- Arm that turns a servo's rotation into pushrod motion in a model aircraft.
- Datum: the spline's lower end, on the shaft's axis, z up.
- Shaft: steel A15T spline, 15 teeth, Ø3.9 over tips, Ø3.35 at roots, 3 mm long. An M2 screw enters its top; head Ø5.7.
- Fixed case boss: Ø8.6, top at z −0.4.
- Pushrod: 1.2 mm wire, hooked in from below, running level below the arm. Link radius 7.5 mm; it must clear everything at 45° of swing, even with the arm 6° off square.
- The owner must be able to set an arm within 6° of any direction.
- 36 N on the rod at stall, 12 N in steady work; no play on the shaft.
- Outdoors, vibration. 30,000 a year.

Fifteen teeth alone set an arm only every 24°. With six lobes the steps interleave to 12°, so one lobe always lies within 6° of the wanted direction.

The rod sets the hub. At 51° its middle passes the axis at 7.5 × cos 51° = 4.72 mm, so its edge is at 4.12. A hub of 7.8 mm diameter leaves about 0.2 mm. The hub also lifts the 1.5 mm plate to z 3.3, which gives the rod room over the boss.

Injection-moulded PA6 is tough, and soft enough to be pushed onto steel: the inner spline is 0.02 mm a side tight, which removes play. At stall 0.27 N m / 1.81 mm is 149 N, about 14 MPa on the spline's flanks. A cone at the mouth leads the spline in.

Each lobe has a 1.3 mm hole. The screw head sits in a 6 mm recess, 0.7 mm deep, and clamps a 1.1 mm web onto the shaft's end.

CAD program (CadQuery, mm):

```python
"""Horn."""

from math import cos, hypot, radians, sin, tan
import cadquery as cq

DRAFT = 0.5
LEAD_IN = 0.3
SPLINE_TEETH, SPLINE_D, SPLINE_ROOT, SPLINE_L = 15, 3.9, 3.35, 3  # the A15T micro servo spline
SPLINE_GRIP = 0.02
HORN_H = 4.8
HORN_T = 1.5
HUB_D = 7.8
LOBES, HORN_R, LOBE_R, LOBE_FLANK, VALLEY_R, HORN_EDGE = 6, 9.5, 2.5, 20, 1.2, 0.4
HORN_RECESS_D = 6
HORN_RECESS = 0.7
LINK_R, LINK_HOLE = 7.5, 1.3  # for a 1.2 pushrod, which clears the hub to 52 degrees
HORN_CLEAR = 2.2


def lean(height):
    """What the draft takes off a side over that height."""
    return height * tan(radians(DRAFT))


def polar(r, angle):
    return r * cos(radians(angle)), r * sin(radians(angle))


def spline_outline(grip=0):
    step = 360 / SPLINE_TEETH
    tooth = [(SPLINE_ROOT, -0.38), (SPLINE_D, -0.12), (SPLINE_D, 0.12), (SPLINE_ROOT, 0.38)]
    points = [polar(d / 2 - grip, (k + share) * step) for k in range(SPLINE_TEETH) for d, share in tooth]
    return cq.Workplane("XY").polyline(points).close()


point = HORN_R - LOBE_R + LOBE_R / sin(radians(LOBE_FLANK))
valley = point * sin(radians(LOBE_FLANK)) / sin(radians(LOBE_FLANK + 180 / LOBES))
star = (
    cq.Workplane("XY")
    .workplane(offset=HORN_H - HORN_T)
    .polyline([polar(valley if k % 2 else point, k * 180 / LOBES) for k in range(2 * LOBES)])
    .close()
    .extrude(HORN_T)
)
star = star.edges("|Z").filter(lambda e: hypot(e.Center().x, e.Center().y) < HORN_R).fillet(VALLEY_R)
star = star.edges("|Z").filter(lambda e: hypot(e.Center().x, e.Center().y) > HORN_R).fillet(LOBE_R)
star = star.faces("|Z").edges().fillet(HORN_EDGE)

hub = cq.Solid.makeCone(HUB_D / 2, HUB_D / 2 + lean(HORN_H - HORN_T), HORN_H - HORN_T)
horn = (
    star.union(cq.Workplane(obj=hub))
    .edges("%CIRCLE")
    .edges(cq.selectors.NearestToPointSelector((0, 0, HORN_H - HORN_T)))
    .fillet(HORN_EDGE)
)

# inner spline with its lead-in
lead_in = cq.Solid.makeCone(SPLINE_D / 2 + LEAD_IN, SPLINE_ROOT / 2 - LEAD_IN, 2 * LEAD_IN)
horn = horn.cut(spline_outline(grip=SPLINE_GRIP).extrude(SPLINE_L)).cut(cq.Workplane(obj=lead_in))

horn = (
    horn.faces(">Z")
    .workplane(origin=(0, 0, HORN_H))
    .cboreHole(HORN_CLEAR, HORN_RECESS_D, HORN_RECESS)
)
horn = (
    horn.faces(">Z")
    .workplane(origin=(0, 0, HORN_H))
    .polarArray(LINK_R, 0, 360, LOBES)
    .hole(LINK_HOLE)
)

result = horn
```
